We need the removable cover for the service opening in a shaker-incubator's chamber floor. It keeps spills off the drive below. Datum: the opening's centre, y to the front, in the plane of the floor, which falls 1° to the rear.

- The opening is 470 mm square, in a raised frame 20 mm wide and 3 mm high.
- Sixteen M4 studs stand round a 490 mm square at 122.5 mm spacing, one at each corner. A 2 mm seal on the frame is to be squeezed to 1.6 mm.
- A vertical tube, 140 mm outside, is welded into the cover at x 50, y 65, as an upstand round the moving column.
- The drain hole's edge is at y −264.5. A baffle crosses the cover, with a gap 516 mm wide that ends 9 mm above the floor.

One person lifts it out from above, once the baffle and the column are out. It is wiped with water and 70% ethanol, at 4 to 60 °C. 300 a year.

Spills land on this cover, so it is one flat sheet without folds or pockets. It lies parallel to the floor, and its 1° fall sends liquid off the rear edge to the drain.

Stainless 304 takes water and ethanol without a coating, and the upstand can be welded to it.

The sheet is 510 mm square, which covers the frame exactly and stops 9.5 mm short of the drain hole. At 2 mm it is (2 / 1.2)³ = 4.6 times as stiff between nuts as a 1.2 mm sheet, and presses the seal more evenly. It weighs about 3.9 kg, an easy lift. Frame, seal and cover add up to 6.6 mm, under the baffle's 9.

The stud holes are 5 mm, so that all sixteen M4 studs enter together. The upstand's hole is 140.4 mm, which lets the tube stand upright in the tilted sheet. All of it is laser-cut in one go.

The model, in FreeCAD:

```python
"""Hatch cover. The opening's centre is at x -50, y 20; z = 0 is the cover's underside, 4.6 mm above the floor."""

import FreeCAD as App
import Part
from FreeCAD import Vector


def row(count, pitch):
    return [(k - (count - 1) / 2) * pitch for k in range(count)]


HATCH = 470
HATCH_AT = Vector(-50, 20, 0)
HATCH_BAR = (20, 3)
COVER_T = 2
COVER = HATCH + 2 * HATCH_BAR[0]
HATCH_SPAN = HATCH + HATCH_BAR[0]
HATCH_STUDS = [
    HATCH_AT + App.Rotation(Vector(0, 0, 1), 90 * k).multVec(Vector(u, HATCH_SPAN / 2, 0))
    for k in range(4)
    for u in row(5, HATCH_SPAN / 4)[:-1]
]
WELL_D = 140
DRIVE_Y = 85


def holes(d, points, reach=10):
    return [Part.makeCylinder(d / 2, 2 * reach, p - Vector(0, 0, reach)) for p in points]


def plate(size, r, t, centre):
    box = Part.makeBox(size[0], size[1], t, centre - Vector(size[0] / 2, size[1] / 2, 0))
    corners = [e for e in box.Edges if abs(e.BoundBox.ZLength - t) < 0.01]
    return box.makeFillet(r, corners)


cover = plate((COVER, COVER), 4, COVER_T, HATCH_AT)
cover = cover.cut(holes(5, HATCH_STUDS) + holes(WELL_D + 0.4, [Vector(0, DRIVE_Y + 0.1, 0)]))

result = cover
Part.show(result)
```
